Please design the piece that closes the gap between a prosthetic hand's wrist and its forearm socket. It keeps the lock balls in their pockets, rests on the socket's mouth and stops the release ring.

Measured up from the socket's floor: the socket's bore is 36 mm and its mouth is at 10.6 mm. The ball cage ends at 7.8 mm with open pockets, and its 3 mm balls sit on a 33.8 mm circle. The release ring is a tube of 30.7 mm outside that slides 1.6 mm up through your part. Its 39 mm rim must come to rest at 13.4 mm, pressed down by 6 N.

Your part is carried by the wrist's core, inside that tube. The core can be reached only through two 3.4 mm round windows in the tube, at 10 and 190 degrees, centred 11.15 mm up when the ring is at rest. They rise with it. The core turns with the hand, and your part with it, while the socket and the ball cage stand still; the wrist is greased.

Sweat, and knocks as the hand goes on. We need 20 a year.

The loads are small and the part is seen and touched, so 6061 aluminium will do, turned in one piece and anodised against sweat.

It has two steps. The lower one, 36 mm across and so in need of a minus tolerance for play, enters the socket's bore and ends 7.95 mm up, 0.15 mm over the cage, so it is a lid on the ball pockets. The upper one, 40 mm across, sits on the mouth at 10.6 mm, and its top face at 13.4 mm stops the ring. The 30.9 mm bore leaves the sliding tube 0.1 mm all round.

Two 1.5 mm radial pins hold it to the core through the windows. I set them at 12 mm: the window spans 9.45 to 12.85 mm at rest and 11.05 to 14.45 mm when lifted, so the pin stays clear at both ends. The rim's outer edges are chamfered 0.5 mm for the fingers that lift the ring.

CAD program (OpenSCAD, mm):

```openscad
// Wrist collar. Covers the balls' pockets, seats on the socket's mouth and stops the release ring.

$fn = 96;

PIN_D = 1.5;
FLANGE_D = 40;
RING_Z = [13.4, 17];
RACE_D = 30.7;
COLLAR_Z = [7.95, 10.6];
COLLAR_PIN_Z = 12;
COLLAR_PINS = [10, 190];
CAGE_D = 36;
eps = 0.01;

// A place on a circle round the wrist, and the way from it to the axis.
module radial(angle, radius, z) {
    rotate([0, 0, angle])
        translate([radius, 0, z])
            rotate([0, -90, 0])
                children();
}

module bore(d, deep) {
    translate([0, 0, -eps])
        cylinder(d = d, h = deep + eps);
}

module collar_profile() {
    z0 = COLLAR_Z[0];
    z1 = COLLAR_Z[1];
    top = RING_Z[0];
    b = RACE_D / 2 + 0.1;
    r = FLANGE_D / 2;
    polygon([
        [b, z0],
        [CAGE_D / 2, z0],
        [CAGE_D / 2, z1],
        [r - 0.5, z1],
        [r, z1 + 0.5],
        [r, top - 0.5],
        [r - 0.5, top],
        [b + 0.5, top],
        [b, top - 0.5]
    ]);
}

module collar() {
    difference() {
        rotate_extrude($fn = 192)
            collar_profile();
        for (angle = COLLAR_PINS)
            radial(angle, FLANGE_D / 2, COLLAR_PIN_Z)
                bore(PIN_D, (FLANGE_D - RACE_D) / 2 + 0.5);
    }
}

collar();
```
